A pool skimmer doses chlorine from a tablet on the floor of its leaf basket. This part keeps the tablet in place and the leaves off it, and lets water through.

From the basket's floor and the tablet's axis:
- Tablet: 76 mm across, 28 mm thick, lying flat.
- A ring on the floor, inside radius 42.5 mm, 8 mm high, surrounds it.
- Three barbs in the ring, each a 16° arc, reach in to radius 41.6 mm. Their undersides are 2 mm above the floor.
- The owner changes the tablet every week or so with wet fingers and no tools.
- The basket gets tipped out and knocked, and the tablet must stay in.
- Strong chlorine solution all round the part; 20,000 a year.

Next to a dissolving tablet the plastic matters most. PP resists chlorine well and bends often without cracking, so one injection moulding can be both the cover and the snap.

It is an upturned cup, 79 mm inside and 30 high, which leaves the tablet 1.5 mm all round and 2 mm above. The wall is 1.5 mm.

The foot spreads into a lip of radius 42.2 mm that catches 0.6 mm under each barb. The lip is 1.2 mm thick at its edge and slopes up at nearly 50°. A firm pull therefore rides it out past the barbs, while the weight of a tablet should not; the force is to be tested.

Eighteen holes of 4 mm in the top let water through and are too small for leaves. A thin upright rib, 36 mm long and 7.5 high, gives wet fingers something to grip. All of it draws straight out of the mould.

CAD program (build123d, mm):

```python
"""Tablet cap. A pierced cup over the chlorine tablet. Its lip snaps under the ring's barbs, and a pull frees it."""

import math
from build123d import *

DRAFT = 1  # degrees, only lean's default; nothing on this cap uses it
RIB_DRAFT = 0.6  # degrees on the cup's wall; the grip has 2
GAP = 0.3  # between mouldings that do not touch
TABLET_RING = (85, 8)
TABLET_CAP = (79, 30, 1.5)


def lean(height, degrees=DRAFT):
    return abs(height) * math.tan(math.radians(degrees))


def polar(radius, count, start=0):
    return [(radius * math.cos(math.radians(start + 360 * k / count)), radius * math.sin(math.radians(start + 360 * k / count))) for k in range(count)]


def pins(places, d, root, tip, draft=RIB_DRAFT):
    """Round bosses or holes along z: d across at the tip, and wider at the root by their draft."""
    planes = [Plane((x, y, root), x_dir=(1, 0, 0), z_dir=(0, 0, math.copysign(1, tip - root))) for x, y in places]
    if not draft:
        return [Solid.make_cylinder(d / 2, abs(tip - root), plane) for plane in planes]
    return [Solid.make_cone(d / 2 + lean(tip - root, draft), d / 2, abs(tip - root), plane) for plane in planes]


def rectangle(x0, x1, y0, y1, radius=0.0):
    face = Face.make_rect(abs(x1 - x0), abs(y1 - y0), Plane(((x0 + x1) / 2, (y0 + y1) / 2, 0)))
    return face.fillet_2d(radius, face.vertices()) if radius else face


def rib(x0, x1, y0, y1, root, tip, draft=RIB_DRAFT):
    """A rib or pad along z with these sizes at its tip."""
    def outline(z, more):
        return rectangle(min(x0, x1) - more, max(x0, x1) + more, min(y0, y1) - more, max(y0, y1) + more).outer_wire().moved(Location((0, 0, z)))
    return Solid.make_loft([outline(root, lean(tip - root, draft)), outline(tip, 0)], ruled=True)


(bore, high, wall), lip = TABLET_CAP, TABLET_RING[0] / 2 - GAP
with BuildPart() as cap:
    with BuildSketch(Plane.XZ):
        r, foot = bore / 2, bore / 2 + lean(high, RIB_DRAFT)
        Polygon((foot, 0), (lip, 0), (lip, 1.2), (foot + wall, 2.2), (r + wall, high + wall - 1), (r + wall - 1, high + wall), (0, high + wall), (0, high), (r, high), align=None)
    revolve(axis=Axis.Z)
    add(rib(-18, 18, -0.6, 0.6, high + 1, high + 9, 2))  # grip
    add(pins(polar(30, 12) + polar(16, 6, 30), 4, high, high + wall, 0), mode=Mode.SUBTRACT)

result = cap.part
```
